Close the right half of the gap between a dinosaur figure's hips and its swinging tail. The tail turns about an upright axis; take that axis and the floor as datum.

The hip foam ends in an upright plane 95 mm behind the axis. Its outline there is 504 mm wide and runs from 1,010 to 1,630 mm above the floor. The tail's foam starts about 275 mm behind the axis on a slightly smaller outline, turned about 8° to the left. That leaves roughly 225 mm to bridge at the widest line. A matching left half meets this piece at crest and belly.

From this position the tail swings 4° left and 16° right, all day, in rain. The skin may not open or pull off its edges. Build quantity is 40 a year.

The swing is uneven, so this side is mostly squeezed. At 16° right its 225 mm span closes to about two thirds. At 4° left it opens by less than a tenth. It must fold well more than it must stretch.

I use sponge 3.6 mm thick, pressed between a cavity and a punch and then faced with elastic mesh and silicone. Three grooves, 6 mm deep, run round the tail. They look like natural wrinkles and give the slack a place to fold.

The front and rear edges thicken to 7 mm for gluing. Their outlines match the facets of the foam they meet, so the seam lies flush. Parting the ring at crest and belly lets each half go on from its own side after the tail's steelwork is mounted.

The model, in FreeCAD:

```python
"""Tail root right hide.

The origin lies on the floor, 1040 mm ahead of the tail's axis; x points to the rear, y to the animal's right and z up.
"""

import math
import FreeCAD as App
import Part
from FreeCAD import Vector

TAIL_PIVOT = (1040, 0, 1220)
TAIL_LINKS = (580, 480, 640)
TAIL_YAWS = (-12, -21, -28)
FACET = 24
COARSE = 110  # ring pitch asked of rings_of for a wrinkle, which takes only the first ring; TAIL_WRINKLES sets where that lies
GRAIN = 1.4  # how far single scales stand proud on the foam; half as far on this hide
HIDE, BEAD = 3.6, 7
BODY_FACET = FACET + 6
TRUNK = [
    (-1836, 30, 1255, 1335, 1295), (-1800, 128, 1115, 1480, 1290), (-1720, 203, 1035, 1580, 1285),
    (-1605, 236, 975, 1625, 1270), (-1420, 268, 872, 1640, 1215), (-1180, 300, 752, 1652, 1165),
    (-1000, 314, 680, 1672, 1120), (-790, 330, 625, 1715, 1090), (-550, 362, 598, 1765, 1110),
    (-250, 405, 600, 1825, 1150), (100, 415, 655, 1882, 1210), (450, 380, 750, 1925, 1300),
    (700, 340, 860, 1890, 1350), (950, 290, 965, 1750, 1350), (1135, 252, 1010, 1630, 1320),
]
TAIL = [(360, 226, 1030, 1540), (635, 191, 1037, 1455), (860, 160, 1044, 1390), (1100, 129, 1062, 1337),
        (1310, 100, 1085, 1295), (1480, 70, 1112, 1256), (1650, 30, 1150, 1208), (1700, 9, 1166, 1184)]
TAIL_SKINS = ((1315, 1540), (1710, 2010), (2125, 2700))  # x from and to of the foam on each link; hides lie between
TAIL_WRINKLES = (1170, 1225, 1280)


def pairwise(run):
    return list(zip(run, run[1:]))


def random_words(seed):
    """The endless row of 32-bit numbers of the Mersenne Twister MT19937."""
    state = [19650218]
    for i in range(1, 624):
        state.append((1812433253 * (state[-1] ^ (state[-1] >> 30)) + i) & 0xFFFFFFFF)
    i = 1
    for step in range(624 + 623):
        last = state[i - 1] ^ (state[i - 1] >> 30)
        if step < 624:
            state[i] = ((state[i] ^ (last * 1664525)) + seed) & 0xFFFFFFFF
        else:
            state[i] = ((state[i] ^ (last * 1566083941)) - i) & 0xFFFFFFFF
        i += 1
        if i == 624:
            state[0] = state[623]
            i = 1
    state[0] = 0x80000000

    i = 0
    while True:
        y = (state[i] & 0x80000000) | (state[(i + 1) % 624] & 0x7FFFFFFF)
        state[i] = state[(i + 397) % 624] ^ (y >> 1) ^ (0x9908B0DF if y & 1 else 0)
        y = state[i]
        y ^= y >> 11
        y ^= (y << 7) & 0x9D2C5680
        y ^= (y << 15) & 0xEFC60000
        yield y ^ (y >> 18)
        i = (i + 1) % 624


def uniform(words, low, high):
    """The next random number between low and high."""
    a, b = next(words) >> 5, next(words) >> 6
    return low + (high - low) * ((a * 67108864 + b) / 9007199254740992)


def plus(a, b, k=1):
    return tuple(u + k * v for u, v in zip(a, b))


def mix(a, b, t):
    return tuple(u + t * (v - u) for u, v in zip(a, b))


def dot(a, b):
    return sum(u * v for u, v in zip(a, b))


def cross(a, b):
    return (a[1] * b[2] - a[2] * b[1], a[2] * b[0] - a[0] * b[2], a[0] * b[1] - a[1] * b[0])


def unit(a):
    size = math.hypot(*a)
    return tuple(u / size for u in a)


def polar(radius, degrees):
    return (radius * math.cos(math.radians(degrees)), radius * math.sin(math.radians(degrees)))


def smooth(points, closed=False, steps=12):
    """A fair curve through the points, as steps points for each span."""
    run = [points[-1], *points, *points[:2]] if closed else list(points)
    spans = [math.dist(a, b) for a, b in pairwise(run)]
    rates = [unit(plus(b, a, -1)) for a, b in pairwise(run)]
    slopes = [rates[0], *(mix(a, b, g / (g + h)) for (a, b), (g, h) in zip(pairwise(rates), pairwise(spans))), rates[-1]]
    curve = []
    for k in range(closed, len(spans) - closed):
        for t in (i / steps for i in range(steps)):
            ease, out, back = t * t * (3 - 2 * t), t * (1 - t) ** 2 * spans[k], t * t * (t - 1) * spans[k]
            curve.append(tuple(a + ease * (b - a) + out * p + back * q for a, b, p, q in zip(run[k], run[k + 1], slopes[k], slopes[k + 1])))
    return curve + [tuple(run[-1 - closed])]


def between(points, places, place):
    k = min(sum(p <= place for p in places), len(places) - 1)
    return mix(points[k - 1], points[k], (place - places[k - 1]) / (places[k] - places[k - 1]))


def spaced(curve, pitch, staggered=False, measure=math.dist):
    """Points at an even pitch along a curve, with both its ends."""
    run = [0]
    for a, b in pairwise(curve):
        run.append(run[-1] + measure(a, b))
    count = max(round(run[-1] / pitch), 4)
    stops = [run[-1] * (i - staggered / 2) / count for i in range(1, count + staggered)]
    return [curve[0], *(between(curve, run, s) for s in stops), curve[-1]]


def stitched(a, b):
    """The triangles between two rows of points."""
    i, j, facets = 0, 0, []
    while i < len(a) - 1 or j < len(b) - 1:
        if j == len(b) - 1 or i < len(a) - 1 and math.dist(a[i + 1], b[j]) < math.dist(a[i], b[j + 1]):
            facets.append((a[i], a[i + 1], b[j]))
            i += 1
        else:
            facets.append((a[i], b[j + 1], b[j]))
            j += 1
    return facets


def relief(point, normal, marks):
    """Where the marks move a point of the surface; a groove also draws its flanks together."""
    moved = point
    for width, height, path, middle, reach in marks:
        if math.dist(point, middle) > reach:
            continue
        ways = []
        for a, b in pairwise(path):
            along = plus(b, a, -1)
            t = min(max(dot(plus(point, a, -1), along) / (dot(along, along) or 1), 0), 1)
            ways.append(plus(mix(a, b, t), point, -1))
        way = min(ways, key=lambda w: dot(w, w))
        depth = dot(way, normal)
        aside = plus(way, normal, -depth)
        near = 1 - math.hypot(*aside, max(abs(depth) - 30, 0)) / width
        if near > 0:
            bell = near * near * (3 - 2 * near)
            moved = plus(plus(moved, normal, height * bell), aside, 0.55 * bell * (height < 0 and width < 40))
    return moved


def ring_of(row):
    return list(zip(row[::3], row[1::3], row[2::3]))


def rings_of(net, facet, span=None):
    """Rings through a net, a facet's height apart; span (axis, from, to) keeps only those that lie between two places."""
    rows = smooth([sum(r, ()) for r in net])
    if span:
        places = [sum(row[span[0]::3]) / len(net[0]) for row in rows]
        stops = [max(span[1], places[0]), *(s for s in places[1:-1] if span[1] + 1 < s < span[2] - 1), min(span[2], places[-1])]
        rows = [between(rows, places, s) for s in stops]
    return [ring_of(row) for row in spaced(rows, 0.9 * facet, measure=lambda a, b: sum(map(math.dist, ring_of(a), ring_of(b))) / len(net[0]))]


def normals_of(facets, outward=1):
    normals = {}
    for a, b, c in facets:
        for p in (a, b, c):
            normals[p] = plus(normals.get(p, (0, 0, 0)), cross(plus(b, a, -1), plus(c, a, -1)), outward)
    return {p: unit(normal) for p, normal in normals.items()}


def with_reach(marks):
    return [(w, h, path * 2 if len(path) == 1 else path, m, max(math.dist(p, m) for p in path) + w + 30)
            for w, h, *path in marks for m in [mix(path[0], path[-1], 0.5)]]


def hide_rows(rings, facet, count):
    """The rows of points on each of a hide's panels, from the top down the left side; the end rows meet the body's facets point for point."""
    panels = [[] for _ in range(count)]
    for k, ring in enumerate(rings):
        curve, at_end = smooth(ring, closed=True, steps=6), k in (0, len(rings) - 1)
        seams, half = curve[::len(curve) // count][1:-1], len(curve) // 2
        if at_end:
            curve = spaced(curve[:half + 1], BODY_FACET)[:-1] + spaced(curve[half:], BODY_FACET)
        stops = [0, *(curve.index(min(curve, key=lambda p: math.dist(p, seam))) for seam in seams), len(curve)]
        for rows, (a, b) in zip(panels, pairwise(stops)):
            rows.append(curve[a:b + 1] if at_end else spaced(curve[a:b + 1], facet, k % 2 == 1))
    return panels


def hide_faces(panels, marks=(), beads=(0, -1), grain=0):
    """For each point in the rows of a hide's panels: where it lies on the wrinkled outside, and on the inside."""
    facets = [f for rows in panels for a, b in pairwise(rows) for f in stitched(a, b)]
    thick = {p for rows in panels for k in beads for p in rows[k]}
    ends = {p: unit(cross(plus(a[len(a) // 2], a[0], -1), plus(a[-1], a[0], -1))) for rows in panels for a in (rows[0], rows[-1]) for p in a}

    def level_with(p, q):
        return plus(q, ends[p], -dot(plus(q, p, -1), ends[p])) if p in ends else q

    scatter, marks = random_words(1), with_reach(marks)
    outside = {p: level_with(p, plus(relief(p, n, marks), n, uniform(scatter, -grain, grain) * (p not in ends))) for p, n in normals_of(facets).items()}
    normals = normals_of([[outside[p] for p in f] for f in facets])
    return {p: (q, level_with(p, plus(q, normals[q], -BEAD if p in thick else -HIDE))) for p, q in outside.items()}


def hide(rows, faces):
    """The thin solid between the two faces of a panel."""
    facets = [f for a, b in pairwise(rows) for f in stitched(a, b)]
    edges = dict.fromkeys(edge for a, b, c in facets for edge in ((a, b), (b, c), (c, a)))
    rim = [f for a, b in edges if (b, a) not in edges for f in ((faces[b][0], *faces[a]), (faces[a][1], *faces[b][::-1]))]
    return solid_of([[faces[p][0] for p in f] for f in facets] + [[faces[p][1] for p in f[::-1]] for f in facets] + rim)


def solid_of(facets):
    return Part.Solid(Part.Shell([Part.Face(Part.makePolygon([Vector(*p) for p in (*f, f[0])])) for f in facets]))


def upright(x, half, low, high, widest=None, full=2.2):
    """A ring across x, from the top down the left side."""
    widest = (low + high) / 2 if widest is None else widest
    turns = [[math.copysign(abs(round(v, 9)) ** (2 / full), v) for v in polar(1, a)] for a in range(0, 360, 30)]
    return [(x, -half * s, widest + c * (high - widest if c > 0 else widest - low)) for c, s in turns]


FAR = (-4000, 4000)


def tail_line(s):
    """The place and heading of the tail at a distance s from its pivot."""
    at = TAIL_PIVOT[:2]
    for length, yaw in zip(TAIL_LINKS, TAIL_YAWS):
        if s <= length:
            return plus(at, polar(s, yaw)), yaw
        at, s = plus(at, polar(length, yaw)), s - length


def tail_ring(s, *row):
    at, yaw = tail_line(s)
    return [(*plus(at, polar(y, yaw + 90)), z) for _, y, z in upright(0, *row)]


def tail_net():
    return [upright(*TRUNK[-1]), *(tail_ring(*row) for row in TAIL)]


def tail_hide_panels(k):
    """The hide ahead of the foam of tail link k."""
    span = (0, TAIL_SKINS[k - 1][1] if k else FAR[0], TAIL_SKINS[k][0])
    wrinkles = [(24, -6, *smooth(rings_of(tail_net(), COARSE, (0, x, FAR[1]))[0], closed=True, steps=2)) for x in TAIL_WRINKLES]
    panels = hide_rows(rings_of(tail_net(), FACET if k else FACET - 8, span), BODY_FACET, 2)
    return panels, hide_faces(panels, wrinkles, grain=GRAIN / 2)


k = 0
side = "right"

panels, faces = tail_hide_panels(k)

result = hide(panels[side == "right"], faces)
Part.show(result)
```
